- Body of a servo motor; takes the stator's heat and 22 N m. Datum: front face and shaft axis.
- Stator: steel, 130.24 ±0.055 mm across, 10 to 88 mm back; must stay tight to 130 °C. A 6 mm pin at the bottom clocks it.
- Front shield and rear cover (joint face 176 mm back): spigots 141.94 × 7 mm with O-rings; M6 at ±66/±42 in front, M5 at ±61/±47.5 behind; a 3 mm dowel at 72/−32 on each.
- Bearing carrier: 141.94 mm across, front face 141 mm back; four M4 at 45° and a dowel at the bottom, on a 112 mm circle. A 100 mm brake stands before it.
- On top (back/across): terminal box, M4 at 99.5/±31 and 171/32 mm; terminal block, M3 at 143/±29.5; earth, M4 at 163/−29; leads rise at 126 and 160; rating plate, two 3 mm holes at 15.5/±34.
- Keep clear: 20 mm washers on a 190 mm circle at 45°, fitted from behind.
- 2,000 a year.

The outline must miss the washers yet hold screws outside a 142 mm seat. A hexagon 156 mm across flats does both: its sloping faces pass the bolt centres at 13.8 mm, and its corners take the threads. The section is constant, so it is extruded in 6063-T6, with a flat land 79 mm above the axis for the box.

The stator bore is 130 JS7, which makes the fit 0.165 to 0.315 mm tight. The fit stretches the front seat, so that seat is bored to 141.9 and comes to 142. Six stakes shear the bore's edge 1 mm over the stator's front sheet.

Five ribs in the extruded bore are cut away from both ends. What stays are bosses 9 mm wide and 10 mm long for the carrier's screws and dowel, 1.5 mm clear of the brake. Two slots, 42 × 10 and 32 × 10 mm, let the leads out. The screw holes in the end faces and the land are blind.

The model, in CadQuery:

```python
"""Housing. The stator has stretched the front seat to size, and a punch shears the edge of the bore down onto its front sheet.

The part's z = 0 is its front face, with y up and its rear at -z. Stations and the constants in _Z count from the motor's
flange face, which lies 30 before the front face."""

from math import cos, hypot, radians, sin, tan
import cadquery as cq

PITCH = {3: 0.5, 4: 0.7, 5: 0.8, 6: 1}
DRILL_POINT = 140
LEAD_IN = 0.5
DOWEL_D = 3
DOWEL_DEPTH = 6
DOWEL_GRIP = 0.02
FLANGE = 165
AXIS_H = FLANGE / 2
BODY_AF, BODY_CORNER_R = 156, 9
LAND_W, LAND_H, LAND_EDGE_R = 78, 79, 1
LEDGE_W, LEDGE_H, LEDGE_R = 82, 68, 0.6
NECK_Z = -30
TIE_SPAN = (132, 84)
TIE_THREAD = 14.5
SEAT_D = 142
SEAT_L = 7.5
END_DOWEL_AT = (72, -32)
HOUSING_L = 176
HOUSING_END_Z = NECK_Z - HOUSING_L
HOUSING_BORE = 125
BOSS_W, BOSS_L, BOSS_FILLET = 9, 10, 4  # five bosses in the bore take the carrier's screws and dowel
PLATE_HOLE_Z, PLATE_HOLE_SPAN, PLATE_HOLE_D, PLATE_HOLE_DEPTH = -45.5, 68, 3, 5
LEAD_SLOTS = [(-7, -156, 42), (9, -190, 32)]  # across, station, length
LEAD_SLOT_W = 10
BOX_THREAD, BLOCK_THREAD, EARTH_THREAD = 10.5, 7.5, 8.5
COVER_SPAN, COVER_THREAD = (122, 95), 14
STATOR_D = 130
SHEET_T = 0.5
SHEETS = 156
CORE_Z, CORE_L = -40, SHEETS * SHEET_T
CORE_END_Z = CORE_Z - CORE_L
STATOR_PIN_D, STATOR_PIN_L, STATOR_PIN_AT = 6, 20, (0, -STATOR_D / 2)
STAKES, STAKE_ANGLE, STAKE_ARC, STAKE_BITE, STAKE_H = 6, 10, 7, 1, 1.2
REAR_BEARING, REAR_BEARING_Z = (20, 28.6, 47, 14), -188  # 6204
REAR_SHOULDER_Z = REAR_BEARING_Z + REAR_BEARING[3]
CARRIER_Z = REAR_SHOULDER_Z
CARRIER_RIM = 3
CARRIER_PCD = 112  # 15 inside the seat's wall, which leaves room for a chuck of 28 and for the driver
BOX_L = 65
BOX_Z = HOUSING_END_Z + BOX_L / 2
LIP_SCREWS, COLUMN_SCREW = [(44, -31), (44, 31)], (-27.5, 32)
BLOCK_Z = -173
BLOCK_SCREW_SPAN = 59
EARTH_AT = (-193, -29)


def four_corners(width, height):
    return [(sx * width / 2, sy * height / 2) for sx, sy in ((1, 1), (-1, 1), (-1, -1), (1, -1))]


TIE_SCREWS = four_corners(*TIE_SPAN)
COVER_SCREWS = four_corners(*COVER_SPAN)
CARRIER_DOWEL_AT = (0, -CARRIER_PCD / 2)
PLATE_HOLES = [(PLATE_HOLE_Z, side * PLATE_HOLE_SPAN / 2) for side in (-1, 1)]
BOX_HOLES = [(BOX_Z + x, y) for x, y in (*LIP_SCREWS, COLUMN_SCREW)]
BLOCK_HOLES = [(BLOCK_Z, side * BLOCK_SCREW_SPAN / 2) for side in (-1, 1)]


def turned(corners, arc=360):
    """A turned shape about z, from corners (diameter, z)."""
    return cq.Workplane("XZ").polyline([(d / 2, z) for d, z in corners]).close().revolve(arc, (0, 0, 0), (0, 1, 0))


def ring(bore, outside, length, arc):
    return turned([(bore, 0), (outside, 0), (outside, length), (bore, length)], arc)


def drill_tip(diameter):
    return diameter / 2 / tan(radians(DRILL_POINT / 2))


def drilled(diameter, depth):
    """A blind hole with the drill's point, from z = 0 down."""
    return turned([(0, 0), (0, -depth - drill_tip(diameter)), (diameter, -depth), (diameter, 0)])


def core_depth(size, thread):
    return thread + 2.5 * PITCH[size]


def tapped(size, thread):
    """A blind tapped hole, from z = 0 down."""
    core, depth = size - PITCH[size], core_depth(size, thread)
    return turned([(0, 0), (0, -depth - drill_tip(core)), (core, -depth), (core, -thread), (size, -thread), (size, 0)])


def holes(workplane, spots, hole):
    return workplane.pushPoints(spots).eachpoint(lambda loc: hole.val().moved(loc), True)


def hexagon_height(across):
    """Height of the hexagon's sloping face at a distance from the middle."""
    return (BODY_AF / 2 - across * sin(radians(30))) / cos(radians(30))


def all_round(quarter, foot_h):
    """The upper right corners of the body, ending at the land, mirrored into a whole outline with its foot."""
    lower = [*quarter[:-1], (LAND_W / 2, foot_h, LAND_EDGE_R)]
    right = [(x, -y, r) for x, y, r in reversed(lower)] + quarter
    return right + [(-x, y, r) for x, y, r in reversed(right)]


LOBE = (BODY_AF / 2, hexagon_height(BODY_AF / 2), BODY_CORNER_R)
BODY_CORNERS = all_round([
    LOBE, (LEDGE_W / 2, hexagon_height(LEDGE_W / 2), LEDGE_R), (LEDGE_W / 2, LEDGE_H, LEDGE_R),
    (LAND_W / 2, LEDGE_H, LAND_EDGE_R), (LAND_W / 2, LAND_H, LAND_EDGE_R)], AXIS_H)
SEAT_LEAD_D, SEAT_LEAD_L = SEAT_D + 1.2, 1.5  # O-ring lead-in of about 20 degrees
CARRIER_SHOULDER = CARRIER_Z + CARRIER_RIM - NECK_Z
BOSS_FRONT = CARRIER_SHOULDER + BOSS_L
HOUSING_REAR_BORE = [
    (0, -HOUSING_L), (SEAT_LEAD_D, -HOUSING_L), (SEAT_D, SEAT_LEAD_L - HOUSING_L), (SEAT_D, CARRIER_SHOULDER),
    (0, CARRIER_SHOULDER)]
# Contour of the shield's seat and the stator's seat, as far as the carrier's bosses.
HOUSING_FRONT_BORE = [
    (0, 0), (SEAT_LEAD_D, 0), (SEAT_D, -SEAT_LEAD_L), (SEAT_D, -SEAT_L),
    (STATOR_D + 2 * LEAD_IN, -SEAT_L), (STATOR_D, -SEAT_L - LEAD_IN),
    (STATOR_D, CORE_END_Z - NECK_Z), (HOUSING_BORE, CORE_END_Z - NECK_Z), (HOUSING_BORE, BOSS_FRONT), (0, BOSS_FRONT)]


def extruded_body():
    """The outside of the profile, with its corners rounded."""
    body = cq.Workplane().polyline([corner[:2] for corner in BODY_CORNERS]).close().extrude(-HOUSING_L)
    for radius in (BODY_CORNER_R, LEDGE_R, LAND_EDGE_R):
        spots = [(x, y) for x, y, r in BODY_CORNERS if r == radius]
        body = body.edges("|Z").filter(
            lambda e: any(hypot(e.Center().x - x, e.Center().y - y) < 0.01 for x, y in spots)
        ).fillet(radius)
    return body


def extruded_bore():
    """The bore of the profile. Its five ribs are bored away from both ends, and what stays of them are the carrier's bosses."""
    rib_l = HOUSING_BORE - CARRIER_PCD + BOSS_W
    ribs = (
        cq.Workplane()
        .polarArray(HOUSING_BORE / 2, 45, 360, 4).slot2D(rib_l, BOSS_W)
        .pushPoints([(0, -HOUSING_BORE / 2)]).slot2D(rib_l, BOSS_W, 90)
        .extrude(-HOUSING_L)
    )
    bore = cq.Workplane().circle(HOUSING_BORE / 2).extrude(-HOUSING_L).cut(ribs)
    # the ribs' roots lie on the bore's wall, and none of them at y = 0
    return bore.edges("|Z").filter(
        lambda e: hypot(e.Center().x, e.Center().y) > CARRIER_PCD / 2 + 1 and abs(e.Center().y) > 1
    ).fillet(BOSS_FILLET)


def housing_blank():
    """The machined extrusion before it is staked; z = 0 is its front face."""
    front = cq.Workplane()
    rear = cq.Workplane(origin=(0, 0, -HOUSING_L))
    shoulder = cq.Workplane(origin=(0, 0, CARRIER_SHOULDER))
    land = cq.Workplane(cq.Plane(origin=(0, LAND_H, -NECK_Z), xDir=(0, 0, 1), normal=(0, 1, 0)))
    dowel_hole = drilled(DOWEL_D - DOWEL_GRIP, DOWEL_DEPTH + 2)

    housing = (
        extruded_body()
        .cut(extruded_bore())
        .cut(turned(HOUSING_FRONT_BORE))
        .cut(turned(HOUSING_REAR_BORE))
        .cut(shoulder.polarArray(CARRIER_PCD / 2, 45, 360, 4).circle(4 / 2).extrude(BOSS_L))  # M4, through
    )
    for across, station, length in LEAD_SLOTS:
        housing = housing.cut(
            land.pushPoints([(station, across)]).slot2D(length, LEAD_SLOT_W, 90).extrude(-LAND_H / 2))
    housing = housing.cut(
        front.pushPoints([STATOR_PIN_AT]).circle(STATOR_PIN_D / 2).extrude(-SEAT_L - STATOR_PIN_L))

    for spots, hole in ((PLATE_HOLES, drilled(PLATE_HOLE_D, PLATE_HOLE_DEPTH)), (BOX_HOLES, tapped(4, BOX_THREAD)),
                        (BLOCK_HOLES, tapped(3, BLOCK_THREAD)), ([EARTH_AT], tapped(4, EARTH_THREAD))):
        housing = housing.cut(holes(land, spots, hole))
    for spots, hole in ((TIE_SCREWS, tapped(6, TIE_THREAD)), ([END_DOWEL_AT], dowel_hole)):
        housing = housing.cut(holes(front, spots, hole))
    for workplane, spots, hole in ((rear, COVER_SCREWS, tapped(5, COVER_THREAD)), (rear, [END_DOWEL_AT], dowel_hole),
                                   (shoulder, [CARRIER_DOWEL_AT], dowel_hole)):
        housing = housing.cut(holes(workplane, spots, hole.rotate((0, 0, 0), (1, 0, 0), 180)))
    return housing


stack, inner, outer = CORE_Z - NECK_Z, STATOR_D - 2 * STAKE_BITE, STATOR_D + 2 * STAKE_BITE
lug = ring(inner, outer, STAKE_H, STAKE_ARC).translate((0, 0, stack))
dent = ring(inner, outer, SEAT_L, STAKE_ARC).translate((0, 0, stack + STAKE_H))
stake_angles = [STAKE_ANGLE + 360 / STAKES * k for k in range(STAKES)]

housing = housing_blank()
for angle in stake_angles:
    housing = housing.cut(dent.rotate((0, 0, 0), (0, 0, 1), angle))
for angle in stake_angles:
    housing = housing.union(lug.rotate((0, 0, 0), (0, 0, 1), angle))

result = housing
```
